An air cylinder tilts a gripper's cradle by pushing on a crank pin held between two cheeks. Design the left cheek. Origin: the tilt axis, with z away from the cups.

- The cheek stands on a steel plate whose back face is at z = -28.
- The crank pin is 20 mm thick, at y = 73, z = 126.4. This cheek takes 2.0 kN of the cylinder's push, mostly along y when the pane is upright.
- A rotary cylinder lies on the plate, up to z = 82, only 2.5 mm inside the cheek's inner face.
- Hoses run down the outside and must be tied at the tilt axis, where tilting does not stretch them. The tie mount has an M5 thread.
- The pin's hole must line up with the one in the opposite cheek.
- One per gripper, 40 grippers a year.

The cheek is a lever: the pin stands 154 mm above the plate, so 2.0 kN bends its foot by 310 N m. It is laser-cut from 12 mm S355 and welded down along a foot 123 mm long. Stress there is 10 N/mm², so the cheek stays stiff.

From the foot it leans toward the crank and ends in a rounded head, with at least 16 mm of metal above the pin's hole. The hole is cut with the outline, then reamed in line with the opposite one after welding, because the pin must pass through both.

One hole for an M5 screw on the tilt axis holds the tie mount on the outside. It is countersunk on the inner face, since a raised screw head would touch the rotary cylinder 2.5 mm away.

CAD program (FreeCAD, mm):

```python
"""Left cradle cheek. Here z counts from the cups' faces, so the tilt axis lies at y = 0, z = 228."""

import math

import FreeCAD as App
import Part
from FreeCAD import Vector

CRANK = 146
CRANK_AT = 60
CRANK_PIN_D = 20
AXIS_Z, CRADLE_Z, CRADLE_T, CRADLE_CHEEK_T = 228, 180, 20, 12
CRADLE_LEFT = -52
ROTARY_Z = CRADLE_Z + CRADLE_T
CLEARANCE = {3: 3.4, 4: 4.5, 5: 5.5, 6: 6.6, 8: 9, 10: 11, 12: 13.5}
X = Vector(1, 0, 0)

CRANK_Y = CRANK * math.cos(math.radians(CRANK_AT))
CRANK_Z = AXIS_Z + CRANK * math.sin(math.radians(CRANK_AT))
AT_CHEEK_MOUNT = Vector(CRADLE_LEFT - CRADLE_CHEEK_T, 0, AXIS_Z)  # a cable tie holds the turn's hoses on the tilt axis
CHEEK_TIE_SCREW_D = 5


def drill(shape, screw_d, grip, seat, out):
    """Clearance hole, countersunk for a countersunk head."""
    d, rim = CLEARANCE[screw_d], 2.24 * screw_d + 0.1
    hole = Part.makeCylinder(d / 2, grip + 1, seat + out * 0.5, -out)
    sink = Part.makeCone(rim / 2, d / 2, (rim - d) / 2, seat, -out)
    return shape.cut(hole).cut(sink)


def plate_outline(x, points):
    """A polygon through (y, z) or (y, z, corner radius), in the plane at x."""
    corners, turns, edges = [Vector(x, p[0], p[1]) for p in points], [], []
    for before, here, after, point in zip(corners[-1:] + corners[:-1], corners, corners[1:] + corners[:1], points):
        come, go = (here - before).normalize(), (after - here).normalize()
        radius, half = sum(point[2:]), come.getAngle(go) / 2
        cut = radius * math.tan(half)
        middle = here + (go - come).normalize() * (radius / math.cos(half) - radius)
        turns.append((here - come * cut, middle, here + go * cut, radius))
    for (start, middle, end, radius), following in zip(turns, turns[1:] + turns[:1]):
        if radius:
            edges.append(Part.Arc(start, middle, end).toShape())
        edges.append(Part.LineSegment(end, following[0]).toShape())
    return Part.Face(Part.Wire(edges))


x = CRADLE_LEFT - CRADLE_CHEEK_T
foot = [(-55, ROTARY_Z), (68, ROTARY_Z)]

outline = plate_outline(x, [*foot, (CRANK_Y + 28, CRANK_Z + 26, 22), (CRANK_Y - 11, CRANK_Z + 26, 22), (-55, AXIS_Z + 35, 20)])
part = outline.extrude(X * CRADLE_CHEEK_T)
part = part.cut(Part.makeCylinder(CRANK_PIN_D / 2, CRADLE_CHEEK_T + 2, Vector(x - 1, CRANK_Y, CRANK_Z), X))
part = drill(part, CHEEK_TIE_SCREW_D, CRADLE_CHEEK_T, AT_CHEEK_MOUNT + X * CRADLE_CHEEK_T, X)

result = part
Part.show(result)
```
